The fork is the front half of a welding robot's forearm and holds the wrist. Millimetres from its rear face on the roll axis; x forward, y left, z up.
- Forearm tube: 82 bore, 5 deep; four 9 mm holes on 106 at 45°; 6 mm dowel at z −52.
- Wrist axis: x 380, along y. Wrist 117.5 wide, sweeping radius 100. Right: gear output, 54 across, face y −59.5, six M4 and two 4 mm pins on 42; its pulley's hub, 23 across, passes through the middle of the cheek. Left: bearing 58 × 7, y 61 to 68.
- Two motors across the arm, 40 square, 99 long: right at x 171, left at x 108, both z 49. Their plates seat on y ±56, M4 at ±30 × ±11. Belts run outside, y ±70 to ±81, under screwed covers.
- A 20 mm torch cable passes down the middle through a 62 mm grommet.
- Guard under the motors: seat z 22, M4 at x 80 and 200, y ±26.
- Static load 80 N·m at the rear; wrist peak 57. IP56. 1,000 yearly.

The torch cable claims the centre line, so everything else goes round it: two beams with an open channel between, and a hump above for the motors. I cast that in A356 round one core, heat treat it to T6 and mill the seats.

The motors lie side by side in tunnels of 46 × 44, with 17 mm of metal between them at both sides of the arm. Each enters from its own side, so both belts run outside the beams and the cable never meets them.

The beams stand 88 apart, and their webs are 13.5 thick under the belt rooms. Towards the wrist the gap opens to 122 to let it swing. The cheeks there are 7 thick, just the width of the bearing; the right one has a boss, 8.5 thick, for the gear's output.

A window in the hump's floor lets the motors be plugged in from below. At the rear, a short pilot, four blind M8 threads and a dowel align the fork with the tube.

The part in CadQuery (millimetres):

```python
"""Fork. The origin lies on the roll axis, 350 behind the rear face: x here is the brief's x plus 350.
J5 is the wrist's axis, and J6 the one that turns the tool."""

import math
import cadquery as cq

FOREARM_LENGTH = 730
DRAFT = 1.5
STOCK = 3  # machining stock on cast faces
LEAD = 0.5  # lead-in chamfer
PLAY = 0.04  # comes off a shaft or pilot that slides in
GRIP = 0.02  # interference of a bearing ring or a small dowel that is pressed in
CORNER = 8  # inside corner of milled pads
MARK = 5  # width of the zero marks: a gauge key drops into both notches of a joint when that stands at its zero, J5 at 90
PITCH = {3: 0.5, 4: 0.7, 5: 0.8, 6: 1.0, 8: 1.25, 10: 1.5, 12: 1.5, 16: 1.5, 20: 1.5, 25: 1.5, 30: 1.5, 32: 1.5}  # fine from M12: glands and plugs
CLEARANCE = {3: 3.4, 4: 4.5, 5: 5.5, 6: 6.6, 8: 9, 10: 11}
COUNTERBORE = {3: 6, 4: 8, 5: 10, 6: 11}
AXES = {"X": ("YZ", (1, 0, 0)), "Y": ("XZ", (0, 1, 0)), "Z": ("XY", (0, 0, 1))}
CENTRE = (0, 0)


def polar(radius, angle, about=CENTRE):
    return (about[0] + radius * math.cos(math.radians(angle)), about[1] + radius * math.sin(math.radians(angle)))


def circle_of(count, diameter, start=0, about=CENTRE):
    return [polar(diameter / 2, start + 360 * k / count, about) for k in range(count)]


def grid(us, vs, about=CENTRE):
    return [(about[0] + u, about[1] + v) for u in us for v in vs]


def moved(spots, about):
    return [(about[0] + u, about[1] + v) for u, v in spots]


def facing(axis, level=0):
    """The workplane across the axis at that level. A spot is (y, z) across X, (x, z) across Y and (x, y) across Z."""
    plane, along = AXES[axis]
    return cq.Workplane(plane, origin=tuple(level * a for a in along))


def tangents(rounds, inset=0):
    """An outline is a list of rounds (u, v, radius), anticlockwise, joined by tangents; a negative radius is hollow.
    Gives the start, middle and end of each arc."""
    normals = []
    for (u0, v0, r0), (u1, v1, r1) in zip(rounds, [*rounds[1:], rounds[0]]):
        normals.append(math.degrees(math.atan2(v1 - v0, u1 - u0) - math.acos((r0 - r1) / math.hypot(u1 - u0, v1 - v0))))
    arcs = []
    for k, (u, v, r) in enumerate(rounds):
        first, last = normals[k - 1], normals[k]
        sweep = (last - first) % 360 if r > 0 else -((first - last) % 360)
        arcs.append([polar(r - inset, first + sweep * share, (u, v)) for share in (0, 0.5, 1)])
    return arcs


def outline(rounds, inset=0, axis="Z", level=0):
    if len(rounds) == 1:
        u, v, r = rounds[0]
        return facing(axis, level).moveTo(u, v).circle(r - inset)
    arcs = tangents(rounds, inset)
    path = facing(axis, level).moveTo(*arcs[0][0])
    for arc, following in zip(arcs, [*arcs[1:], arcs[0]]):
        path = path.threePointArc(arc[1], arc[2]).lineTo(*following[0])
    return path.close()


def oblong(u0, u1, v0, v1, radius):
    return [(u0 + radius, v0 + radius, radius), (u1 - radius, v0 + radius, radius), (u1 - radius, v1 - radius, radius), (u0 + radius, v1 - radius, radius)]


def prism(axis, rounds, start, end, inset=0):
    way = -1 if axis == "Y" else 1  # the normal of XZ is -y
    return outline(rounds, inset, axis, start).extrude(way * (end - start))


def drafted(axis, rounds, start, end, inset=0, draft=DRAFT):
    """The outline drawn from start to end, narrowing by the draft."""
    narrower = inset + abs(end - start) * math.tan(math.radians(draft))
    wires = [outline(rounds, inset, axis, start).val(), outline(rounds, narrower, axis, end).val()]
    return cq.Workplane(obj=cq.Solid.makeLoft(wires, True))


def rod(axis, spot, d, start, end):
    return prism(axis, [(*spot, d / 2)], start, end)


def revolved(axis, spot, profile):
    """A body of revolution through (radius, level) points."""
    across = facing(axis).plane
    along = cq.Vector(*AXES[axis][1])
    plane = cq.Plane(across.toWorldCoords(spot), across.yDir, across.yDir.cross(along))
    return cq.Workplane(plane).polyline(profile).close().revolve(360, (0, 0), (0, 1))


def barrel(d, start, end):
    """A cylinder along x on the parting, whose ends have draft and reach those levels at their edges."""
    tip = d / 2 * math.tan(math.radians(DRAFT))
    wedge = (
        cq.Workplane("XY")
        .polyline([(start - tip, 0), (start + tip, -d), (end - tip, -d), (end + tip, 0), (end - tip, d), (start + tip, d)])
        .close()
        .extrude(d, both=True)
    )
    return rod("X", CENTRE, d, start - 2 * tip, end + 2 * tip).intersect(wedge)


def section(x, z0, z1, y0, y1, n):
    """A rounded section across X, widest at y = 0 and leaning in from there by the draft. n: 2 an ellipse, 6 nearly square."""
    z, half, edges = (z0 + z1) / 2, (z1 - z0) / 2, []
    for high in (y0, y1):
        lean = math.tan(math.radians(DRAFT)) * abs(high)
        turns = [k * math.pi / 400 for k in range(401)]
        rise = [abs(math.sin(t)) ** (2 / n) if 0 < k < 400 else 0 for k, t in enumerate(turns)]
        fine = [cq.Vector(x, high * r, z + (half - lean * r) * math.copysign(abs(math.cos(t)) ** (2 / n), math.cos(t))) for t, r in zip(turns, rise)]
        run = [0]
        for a, b in zip(fine, fine[1:]):
            run.append(run[-1] + (b - a).Length)
        points = [fine[0]]
        for k in range(1, 16):
            s = run[-1] * k / 16
            i = sum(r <= s for r in run) - 1
            points.append(fine[i] + (fine[i + 1] - fine[i]) * ((s - run[i]) / (run[i + 1] - run[i])))
        points.append(fine[-1])
        ways = [cq.Vector(0, way * high, -lean).normalized() * (run[-1] / 16) for way in (1, -1)]
        edges.append(cq.Edge.makeSpline(points, tangents=ways, parameters=list(range(17)), scale=False))
    return cq.Wire.assembleEdges(edges)


def evenly(rows, count):
    """Rows at even steps, on curves that pass through the given ones and never overshoot them."""
    steps = [b[0] - a[0] for a, b in zip(rows, rows[1:])]
    rates = [[(v - u) / h for u, v in zip(a, b)] for a, b, h in zip(rows, rows[1:], steps)]
    slopes = [rates[0], *([2 * p * q / (p + q) if p * q > 0 else 0 for p, q in zip(a, b)] for a, b in zip(rates, rates[1:])), rates[-1]]
    out = []
    for i in range(count):
        s, k = i * sum(steps) / (count - 1), 0
        while k < len(steps) - 1 and s > steps[k]:
            s, k = s - steps[k], k + 1
        t, h = s / steps[k], steps[k]
        out.append([(1 + 2 * t) * (1 - t) ** 2 * a + t * (1 - t) ** 2 * h * p + t * t * (3 - 2 * t) * b + t * t * (t - 1) * h * q for a, b, p, q in zip(rows[k], rows[k + 1], slopes[k], slopes[k + 1])])
    return out


def flowing(rows, count=10):
    return cq.Workplane(obj=cq.Solid.makeLoft([section(*row) for row in evenly(rows, count)]))


class Cut:
    """A feature cut along an axis at each spot, from the level top to the level bottom.
    kind: pocket and bore (a fit) are round; pad and face are (width, height); spigot clears a ring (inner, outer) and leaves its core standing;
    recess is one hollow round all its spots, a slot if they are two;
    hole, dowel and tap are drilled."""

    def __init__(self, kind, name, axis, spots, size, top, bottom, blind=False):
        self.kind, self.name, self.axis, self.spots = kind, name, axis, spots
        self.size, self.top, self.bottom, self.blind = size, top, bottom, blind

    @property
    def way(self):
        return 1 if self.top > self.bottom else -1

    @property
    def drill(self):
        return round(self.size - PITCH[self.size] + 0.001, 1) if self.kind == "tap" else self.size

    @property
    def run_out(self):
        """How far the drill goes on below a blind thread."""
        return 2 * PITCH[self.size] + 0.5 if self.kind == "tap" and self.blind else 0

    @property
    def rounds(self):
        return [(*spot, self.size / 2) for spot in self.spots]


def cutter(cut, spot):
    """The room that a feature takes out at one spot."""
    kind, size, top, bottom, way = cut.kind, cut.size, cut.top, cut.bottom, cut.way
    if kind in ("pad", "face"):
        return prism(cut.axis, oblong(spot[0] - size[0] / 2, spot[0] + size[0] / 2, spot[1] - size[1] / 2, spot[1] + size[1] / 2, CORNER), top, bottom)
    if kind == "spigot":
        return revolved(cut.axis, spot, [(size[0] / 2 - LEAD, top), (size[1] / 2, top), (size[1] / 2, bottom), (size[0] / 2, bottom), (size[0] / 2, top - way * LEAD)])
    if kind == "bore":
        return revolved(cut.axis, spot, [(0, top), (size / 2 + LEAD, top), (size / 2, top - way * LEAD), (size / 2, bottom), (0, bottom)])
    if cut.blind:
        end = bottom - way * cut.run_out
        below = [(cut.drill / 2, bottom), (cut.drill / 2, end)] if cut.run_out else []
        return revolved(cut.axis, spot, [(0, top), (size / 2, top), (size / 2, bottom), *below, (0, end - way * cut.drill / 2 * math.tan(math.radians(20)))])
    return rod(cut.axis, spot, size, top, bottom)


def cutters(cut):
    return [prism(cut.axis, cut.rounds, cut.top, cut.bottom)] if cut.kind == "recess" else [cutter(cut, spot) for spot in cut.spots]


def machine(part, cuts):
    """Takes the features out of the part: faces and seats first, then the holes."""
    drilled = ("hole", "tap", "dowel")
    for group in ([c for c in cuts if c.kind not in drilled], [c for c in cuts if c.kind in drilled]):
        rooms = [room.val() for cut in group for room in cutters(cut)]
        part = cq.Workplane(obj=part.val().cut(*rooms)).clean()
    return part


class Dowel:
    """A pin that clocks a joint: one half is pressed into one piece, and the other slides into the next."""

    def __init__(self, d, length, spots):
        self.d, self.length, self.spots = d, length, spots

    def hole(self, name, axis, level, way, pressed=False):
        return Cut("dowel", name, axis, self.spots, self.d - GRIP * pressed, level, level + way * (self.length / 2 + 1), True)


J5_FACE = -59.5
J5_OUTPUT_D = 54
J5_HUB_D = 24
J5_OUTPUT_BOLTS = circle_of(6, 42)
J5_DOWELS = circle_of(2, 42, 90)
J5_PIN = 4
CHEEK_BEARING = (45, 58, 7)
TUBE_END = 350
TUBE_FLANGE_D = 122
FORK_PILOT = 82
FORK_BOLTS = circle_of(4, 106, 45)
FORK_DOWEL = Dowel(6, 16, [(0, -52)])
BEND = (FOREARM_LENGTH, 0)  # the J5 axis, seen along y
FORK_SIDE = [(420, 6, 38), (540, -206, -200), (*BEND, 46), (520, -114, 200), (422, 42, 44)]
CHEEK_FACE, CHEEK_INSIDE, BEAM_INSIDE, BELT_ROOM_FLOOR = 68, 61, 44, 56
FORK_ROOT = [(TUBE_END + 4, -59, 59, -59, 59, 2), (380, -61, 63, -61, 61, 2.4), (408, -58, 70, -63, 63, 3), (440, -42, 70, -62, 62, 3.4), (476, -10, 64, -56, 56, 3.4)]
BELT_ROOM = [(422, 8, 28), (540, -206, -212), (588, 28, 25), (520, -60, 134), (424, 42, 32)]
J6_MOTOR, J5_MOTOR = (458, 49), (521, 49)
MOTOR_WINDOW, ROOF_UNDERSIDE, ROOF_END = (456, 524, -32, 32), 22, 562  # the wrist motors are plugged in through it
GUARD_BACK, GUARD_FRONT, GUARD_HALF = 421, 560, 42
GUARD_SCREWS = grid((430, 550), (-26, 26))
MOTOR_SLOTS = grid((-30, 30), (-11, 11))
FORK_WAY = (0, -2)
FORK_WAY_D = 60


def round_the_side(direction_from):
    """Where a ray (x, z, angle) leaves the line of the cover screws."""
    x, z, angle = direction_from
    start = cq.Vector(x, z, 0)
    ray = cq.Edge.makeLine(start, cq.Vector(*polar(120, angle, (x, z)), 0))
    inside = ray.intersect(prism("Z", FORK_SIDE, -1, 1, 6).val())
    hit = max((v.Center() for v in inside.Vertices()), key=lambda p: (p - start).Length)
    return (round(hit.x, 1), round(hit.y, 1))


COVER_SCREWS = [round_the_side(ray) for ray in [(436, 20, 270), (522, 20, 270), (618, 20, 270), (698, 20, 270), (*BEND, -10), (698, 20, 90), (618, 20, 90), (522, 20, 90), (436, 20, 90), (420, 24, 180)]]
FORK_CUTS = [
    *(cut for side, motor in ((-1, J5_MOTOR), (1, J6_MOTOR)) for cut in (
        Cut("face", "cover face", "Y", [(580, 22)], (420, 150), side * (CHEEK_FACE + STOCK + 1), side * CHEEK_FACE),
        Cut("pad", "seat of the motor plate", "Y", [motor], (82, 44), side * CHEEK_FACE, side * BELT_ROOM_FLOOR),
        Cut("tap", "motor plate screws", "Y", moved(MOTOR_SLOTS, motor), 4, side * BELT_ROOM_FLOOR, side * (BELT_ROOM_FLOOR - 8), True),
        Cut("tap", "cover screws", "Y", COVER_SCREWS[:2] + COVER_SCREWS[7:], 4, side * CHEEK_FACE, side * (CHEEK_FACE - 9), True),
        Cut("tap", "cover screws in the beam", "Y", [COVER_SCREWS[2], COVER_SCREWS[6]], 4, side * CHEEK_FACE, side * (CHEEK_FACE - 9), True),
        Cut("tap", "cover screws in the cheek", "Y", COVER_SCREWS[3:6], 4, side * CHEEK_FACE, side * (CHEEK_INSIDE - 1)))),
    Cut("pocket", "way for the J5 pulley's hub", "Y", [BEND], J5_HUB_D + 2, -CHEEK_FACE, J5_FACE + STOCK),
    Cut("pocket", "recesses of the J5 output screws", "Y", moved(J5_OUTPUT_BOLTS, BEND), COUNTERBORE[4], -CHEEK_FACE, -CHEEK_FACE + 4),
    Cut("hole", "J5 output screws", "Y", moved(J5_OUTPUT_BOLTS, BEND), CLEARANCE[4], -CHEEK_FACE + 4, J5_FACE + STOCK),
    Cut("dowel", "J5 dowels", "Y", moved(J5_DOWELS, BEND), J5_PIN - GRIP, -CHEEK_FACE, J5_FACE + STOCK),
    Cut("bore", "seat of the cheek bearing", "Y", [BEND], CHEEK_BEARING[1], CHEEK_FACE, CHEEK_INSIDE - 1),
    Cut("pad", "seat of the J5 output", "X", [(J5_FACE + 9, 0)], (18, 80), FOREARM_LENGTH + 30, FOREARM_LENGTH - 30),
    Cut("recess", "J5 zero mark", "X", [(CHEEK_INSIDE - 3, 0), (CHEEK_FACE - 4, 0)], MARK, FOREARM_LENGTH + 48, FOREARM_LENGTH + 43),
    Cut("pad", "seat of the channel guard", "Z", [((GUARD_BACK + GUARD_FRONT) / 2, 0)], (GUARD_FRONT - GUARD_BACK + 2 * CORNER, 2 * GUARD_HALF), ROOF_UNDERSIDE - STOCK, ROOF_UNDERSIDE),
    Cut("tap", "guard screws", "Z", GUARD_SCREWS, 4, ROOF_UNDERSIDE, ROOF_UNDERSIDE + 10, True),
    Cut("pocket", "end of the pilot", "X", [CENTRE], TUBE_FLANGE_D + 6, TUBE_END - 10, TUBE_END - 4),
    Cut("spigot", "pilot for the tube", "X", [CENTRE], (FORK_PILOT - PLAY, TUBE_FLANGE_D + 6), TUBE_END - 4, TUBE_END),
    Cut("tap", "fork screws", "X", FORK_BOLTS, 8, TUBE_END, TUBE_END + 19, True),
    FORK_DOWEL.hole("fork dowel", "X", TUBE_END, 1, True),
]


def fork_skin():
    side = drafted("Y", FORK_SIDE, 0, CHEEK_FACE + STOCK, inset=-1.2, draft=1)
    belt_room = drafted("Y", BELT_ROOM, CHEEK_FACE + STOCK + 1, BELT_ROOM_FLOOR + 1.5).faces("<Y").edges().fillet(3)
    return (
        side.union(side.mirror("XZ"))
        .union(flowing(FORK_ROOT, 7))
        .union(barrel(TUBE_FLANGE_D, TUBE_END - 6, TUBE_END + 9))
        .cut(belt_room)
        .cut(belt_room.mirror("XZ"))
    )


def fork_room():
    """The channel between the beams, the cable bore and the tunnels of the two motors."""
    plan = [(408, -14, 30), (612, -BEAM_INSIDE - 20, -20), (652, -CHEEK_INSIDE + 12, 12), (790, -CHEEK_INSIDE + 4, 4),
            (790, CHEEK_INSIDE - 4, 4), (652, CHEEK_INSIDE - 12, 12), (612, BEAM_INSIDE + 20, -20), (408, 14, 30)]
    roof = [(360, ROOF_UNDERSIDE - 2), (ROOF_END, ROOF_UNDERSIDE - 2), (ROOF_END + 4, 73), (612, 62), (612, 100), (360, 100)]
    room = (
        prism("Z", plan, -80, 95)
        .cut(cq.Workplane("XZ").polyline(roof).close().extrude(80, both=True))
        .cut(drafted("Y", [(*BEND, J5_OUTPUT_D / 2 + 1)], -CHEEK_INSIDE - 1, J5_FACE + STOCK - 0.5))
        .union(rod("X", FORK_WAY, FORK_WAY_D, TUBE_END - 12, 400))
    )
    for x, z in (J6_MOTOR, J5_MOTOR):
        room = room.union(prism("Y", oblong(x - 23, x + 23, z - 22, z + 22, 4), -BELT_ROOM_FLOOR - 3, BELT_ROOM_FLOOR + 3))
    return room.union(prism("Y", oblong(*MOTOR_WINDOW[:2], 10, 66, 6), *MOTOR_WINDOW[2:]))


fork = fork_skin().cut(fork_room())

result = machine(fork, FORK_CUTS)
```
